Inside the open side of an exhibition model, a hollow dummy equipment box needs a floor between the rails of a welded aluminium truss.

Datum: the truss's centreline, on the aft face of a cross frame, at the height of the box's underside.

- The frame has a cross bar whose top is at datum height and which is 15 mm deep.
- Two rails run aft, with inner faces 185 mm apart. They are 20 mm high and climb at 17 degrees; their top edges start 46.5 mm below the datum and reach its height 152 mm aft.
- The box covers 29.5 to 159.5 mm aft and 88 mm to each side. It has pilot holes for 2.9 mm screws on the centreline, 64.5 and 124.5 mm aft, driven from below.
- Load: a 0.3 kg box, and a hand pressing with 50 N.
- Indoors, in view. Three needed each year.

The truss is aluminium and welded, so the shelf is 6061-T6 plate that can be welded to it, cut flat by laser. It needs no bend.

It fills the 185 mm between the rails and runs 162.5 mm aft, 3 mm past the box. At that length its aft corners meet the inner faces of the climbing rails, so it can be welded there as well as along the cross bar. A shorter shelf that ended before the rails rise to it would be a cantilever.

The thickness is 5 mm. Even if only the front weld held, 50 N at the far edge would give 8.1 N m on a section modulus of 771 mm³, or 11 MPa.

Two 3.4 mm clearance holes take the box's screws from below, so the shelf hides them from anyone who looks down into the model. Seen level from the open side, their heads show under it, about 2.4 mm high. The shelf is painted with the truss.

The part in build123d (millimetres):

```python
"""Green shelf. The origin is its lower aft starboard corner, with x forward, y to port and z up; the brief's datum is at (162.5, 92.5, 5)."""

import math
from collections import namedtuple
from build123d import *

Bore = namedtuple("Bore", "at along d depth kind", defaults=["plain"])  # kind: plain, tap, tap through or ream
PITCH = {1.6: 0.35, 2: 0.4, 3: 0.5, 4: 0.7, 5: 0.8, 6: 1, 8: 1.25}  # ISO 261, coarse
CLEAR = {1.6: 1.8, 3: 3.4, 4: 4.5, 6: 6.6, 8: 9}  # ISO 273
UP = (0, 0, 1)
DOWN = (0, 0, -1)
SIDES = (-1, 1)  # starboard, port
AXIS_Z = 452
PLATE, SHELF_T = 15, 5
FRAME_X = (-392, -170, -35, 91, 385)
FRAME_AFT, FRAME_FORE = [x - PLATE / 2 for x in FRAME_X], [x + PLATE / 2 for x in FRAME_X]
TRUSS_Y = 135
AFT_TRUSS_Y = 100
WAIST_Y = 232
TRUSS_IN, TRUSS_OUT = TRUSS_Y - PLATE / 2, TRUSS_Y + PLATE / 2
AFT_IN, AFT_OUT = AFT_TRUSS_Y - PLATE / 2, AFT_TRUSS_Y + PLATE / 2
WAIST_IN = WAIST_Y - PLATE / 2
SHELVES = {  # x0, x1, y0, y1, top
    "rack": (FRAME_FORE[1], FRAME_AFT[2], -WAIST_IN, -TRUSS_OUT, AXIS_Z),
    "cream": (-243, FRAME_AFT[1], -196, -AFT_OUT, AXIS_Z),
    "gold": (FRAME_FORE[1], -70, -TRUSS_IN, TRUSS_IN, AXIS_Z),
    "blue": (FRAME_FORE[2], FRAME_AFT[3], -70, 0, 380),
    "green": (-340, FRAME_AFT[1], -AFT_IN, AFT_IN, 287),
    "teal": (-500, FRAME_AFT[0], 10, AFT_IN, 308),
    "tray": (FRAME_FORE[1], FRAME_AFT[2], -214, -128, 0),
    "pink": (FRAME_FORE[2], FRAME_AFT[3], -188, -128, 253),
    "keel": (FRAME_FORE[2], FRAME_AFT[3], -80, 80, 241),
    "weight": (268, FRAME_AFT[4] - 8, -TRUSS_IN, -76, 241)}
GOLD = (-104, -20, 514)
BLUE = (33, -35, 467)
GREEN_VESSEL, BLUE_VESSELS, RACK_Y = (-118, 476), [(-68, 478), (-68, 536)], -180
CREAM = (-210, -226, 487)
STRAP_Y = -152
GREEN_BOX = (-272, 0)
TEAL_BOX = (-455, 52)
KEEL_BOX = (28, 0)
BOX_SCREW_X = 30
CUT = Mode.SUBTRACT


def corner_path(corners):
    """The lines and arcs (start, end, radius; + is anticlockwise) round corners (u, v) or (u, v, radius)."""
    bends = []
    for before, corner, after in zip(corners[-1:] + corners[:-1], corners, corners[1:] + corners[:1]):
        at = Vector(*corner[:2])
        into, out = (at - Vector(*before[:2])).normalized(), (Vector(*after[:2]) - at).normalized()
        turn, radius = math.atan2(into.cross(out).Z, into.dot(out)), sum(corner[2:])
        back = radius * math.tan(abs(turn) / 2)
        bends.append((at - into * back, at + out * back, math.copysign(radius, turn)))
    path = [step for bend, following in zip(bends, bends[1:] + bends[:1]) for step in (bend, (bend[1], following[0], 0))]
    return [step for step in path if (step[1] - step[0]).length > 1e-6]


def outline(corners):
    with BuildSketch() as sketch:
        with BuildLine():
            for start, end, radius in corner_path(list(corners)):
                RadiusArc(start, end, -radius) if radius else Line(start, end)
        make_face()
    return sketch.sketch


def pilot(bore):
    """Diameter and depth of the drill for a hole."""
    if bore.kind.startswith("tap"):
        return round(bore.d - PITCH[bore.d] + 0.01, 1), bore.depth + 3 * PITCH[bore.d]
    return (round(bore.d - 0.1, 1), bore.depth + 0.5) if bore.kind == "ream" else (bore.d, bore.depth)


def drill(bores):
    for bore in bores:
        d, depth = pilot(bore)
        steps = [(bore.d / 2, bore.depth)] * (d < bore.d)
        tool = outline([(0, -bore.d), (bore.d / 2, -bore.d), *steps, (d / 2, depth), (0, depth + 0.3 * d)])
        mouth = Plane(Vector(bore.at), z_dir=Vector(bore.along))
        revolve(mouth.location * (Plane.XZ * tool), Axis(bore.at, bore.along), mode=CUT)


def plate(sketch, thickness, bores=()):
    with BuildPart() as part:
        extrude(sketch, thickness, dir=UP)
        drill(bores)
    return part.part


def box_screws(centre):
    return [(centre[0] + s * BOX_SCREW_X, centre[1]) for s in SIDES]


SHELF_SCREWS = {"gold": [GOLD[:2]], "blue": [BLUE[:2]], "green": box_screws(GREEN_BOX), "teal": box_screws(TEAL_BOX), "keel": box_screws(KEEL_BOX)}
SHELF_TAPS = {"rack": [(GREEN_VESSEL[0], RACK_Y), (BLUE_VESSELS[0][0], RACK_Y)], "cream": [(CREAM[0], STRAP_Y + s * 14) for s in SIDES]}


def shelf_outline(name):
    x0, x1, y0, y1, _ = SHELVES[name]
    with BuildSketch() as sketch:
        Rectangle(x1 - x0, y1 - y0, align=Align.MIN)
    return sketch.sketch


def shelf_bores(name):
    x0, _, y0, _, _ = SHELVES[name]
    return ([Bore((x - x0, y - y0, SHELF_T), DOWN, CLEAR[3], SHELF_T + 1) for x, y in SHELF_SCREWS.get(name, [])]
            + [Bore((x - x0, y - y0, SHELF_T), DOWN, 3, SHELF_T, "tap through") for x, y in SHELF_TAPS.get(name, [])])


name = "green"

result = plate(shelf_outline(name), SHELF_T, shelf_bores(name))
```
